- Parks a robot's hand-held teaching unit on the side of a column, to be lifted out and dropped back with one hand.
- Datum: column face, x = 0 outward; z from the bench; y from the unit's middle.
- Column: M4 threads at y = ±25, z = 310 and 390, in a 4 mm wall.
- Hand unit: grip 80 wide and 45 thick, with its back 4 mm from the column. At z = 354 its sides slope out at 45° to a width of 100. The grip reaches 139 mm below that level.
- Keys on the front lie within y = ±29 and stand 1.4 mm proud; the film around them reaches ±33 and is 0.6 mm thick.
- The lead leaves the side, 45 mm above the shoulders' start.
- Weight under 0.5 kg; dropped in many times a day.
- One per machine, 300 machines a year.

The sloping shoulders are a ready-made stop, so the cradle is a loop that the grip drops through. It is 86 mm wide inside, which leaves 3 mm each side, and its upper edge at z = 357 catches the shoulders and centres them.

The loop is 47 mm deep, 1 mm more than the unit at front and back. It is open in front: two returned ends, 12 mm long, leave 68 mm for the keys.

On its way in the unit can stray 3 mm sideways, which brings the keys to 29 + 3 = 32 mm. The ends begin at 34 mm, so the keys clear by 2 mm at worst. Ends of 15 mm would begin at 31 mm and catch the keys, which stand 1.4 mm proud in a gap of 1 mm, or none when the unit leans forward.

The film can stray to 33 + 3 = 36 mm, which is 2 mm past the ends' edges. Ends that miss it too would be under 10 mm long, too short to fold well in 3 mm sheet; 12 mm still folds, over a 16 mm die. So the ends' upper free corners are cut off by 3 mm at 45°, back to 37 mm, to lead the film in. Once the unit is centred, the film lies between the ends with 1 mm each side.

A back plate of 68 × 100 mm spreads the load over four M4 screws. With 1 mm behind the unit, their heads must be flush. An M4 countersink is 2.25 mm deep, so I use 3 mm sheet; 2 mm would be cut through.

The loop is 23 mm high. All of it is one laser-cut DC01 blank with four bends, tumbled and powder-coated so that it does not scratch the unit.

CAD program (build123d, mm):

```python
"""Pendant cradle. The column's face is x = 0, and outward is -x."""

import math
from build123d import *

CLEAR = {3: 3.4, 4: 4.5, 5: 5.5, 6: 6.6}  # ISO 273 medium


def grid(us, vs):
    return [(u, v) for u in us for v in vs]


def pair(half, middle=0):
    return (middle - half, middle + half)


BASE_HALF = 315
COLUMN_W = 45
PENDANT_Y, PENDANT_X, STRAP_LOW, STRAP_TOP, STRAP_HALF, CRADLE_T = 596, -389, 334, 357, 43, 3
CRADLE_SCREWS = grid(pair(25, PENDANT_Y), (310, 390))
PENDANT_FRONT = 20
RETURN_L, RETURN_CUT = 12, 3  # the loop's returned ends clear the keys, and their cut corners lead the key film in
DOWN = (Align.CENTER, Align.CENTER, Align.MAX)
CUT = Mode.SUBTRACT


def spots(face, level, points=((0, 0),)):
    """Places on a face such as "-y", their z pointing out of it; points give the other two coordinates."""
    k = "xyz".index(face[1])
    out = [(1 if face[0] == "+" else -1) * (i == k) for i in range(3)]
    return [Plane((*p[:k], level, *p[k:]), (0, 1, 0) if k == 0 else (1, 0, 0), out).location for p in points]


def shifted(points, by):
    return [(u + by[0], v + by[1]) for u, v in points]


def across(axis, low, high):
    """The sketch plane from which an extrusion runs between low and high along the axis."""
    return {"x": Plane.YZ.offset(low), "y": Plane.XZ.offset(-high), "z": Plane.XY.offset(low)}[axis]


def outline(points, plane=Plane.XY):
    """A closed sketch; a third number rounds that corner."""
    area = sum(a[0] * b[1] - b[0] * a[1] for a, b in zip(points, points[1:] + points[:1]))
    with BuildSketch(plane) as sketch:
        Polygon(*[p[:2] for p in (points if area > 0 else points[::-1])], align=None)
        for radius in sorted({p[2] for p in points if len(p) > 2 and p[2]}):
            fillet([v for v in sketch.vertices() if any(p[2:] == (radius,) and math.dist(p[:2], (v.X, v.Y)) < 1e-4 for p in points)], radius)
    return sketch.sketch


def rectangle(u0, u1, v0, v1, radius=0):
    return [(u0, v0, radius), (u1, v0, radius), (u1, v1, radius), (u0, v1, radius)]


def prism(axis, low, high, points, mode=Mode.ADD):
    extrude(outline(points, across(axis, low, high)), amount=high - low, mode=mode)


def strip(axis, low, high, path, t):
    """Folded sheet: its section lies to the left of the path, bent at an inside radius of one thickness."""
    ways = [(Vector(*b) - Vector(*a)).normalized() for a, b in zip(path, path[1:])]
    near, far = [], []
    for point, a, b in zip(path, ways[:1] + ways, ways + ways[-1:]):
        mitre = Vector(-a.Y - b.Y, a.X + b.X) * (t / (1 + a.dot(b)))
        turn = a.cross(b).Z
        radii = (0, 0) if abs(turn) < 1e-9 else (2 * t, t) if turn > 0 else (t, 2 * t)
        near.append((*point, radii[0]))
        far.append((point[0] + mitre.X, point[1] + mitre.Y, radii[1]))
    prism(axis, low, high, near + far[::-1])


def drill(places, d, depth):
    with Locations(*places):
        Cylinder(d / 2, depth, align=DOWN, mode=CUT)


def sink(places, d, mouth):
    with Locations(*places):
        Cone(d / 2, mouth / 2, (mouth - d) / 2, align=DOWN, mode=CUT)


def countersunk(places, m, depth):
    drill(places, CLEAR[m], depth)
    sink(places, CLEAR[m], 2.24 * m + 0.04)  # ISO 10642


t, half, out = CRADLE_T, STRAP_HALF + CRADLE_T, PENDANT_X - PENDANT_FRONT - 1 - CRADLE_T + BASE_HALF + COLUMN_W
with BuildPart() as cradle:
    tip = half - RETURN_L
    strip("z", STRAP_LOW, STRAP_TOP, [(out, -tip), (out, -half), (0, -half), (0, half), (out, half), (out, tip)], t)
    for side in (1, -1):  # the ends' upper free corners
        prism("x", out, out + t, [(side * tip, STRAP_TOP), (side * (tip + RETURN_CUT), STRAP_TOP), (side * tip, STRAP_TOP - RETURN_CUT)], CUT)
    prism("x", -t, 0, rectangle(*pair(34), 300, 400, 5))
    countersunk(spots("-x", -t, shifted(CRADLE_SCREWS, (-PENDANT_Y, 0))), 4, t)

result = cradle.part
```
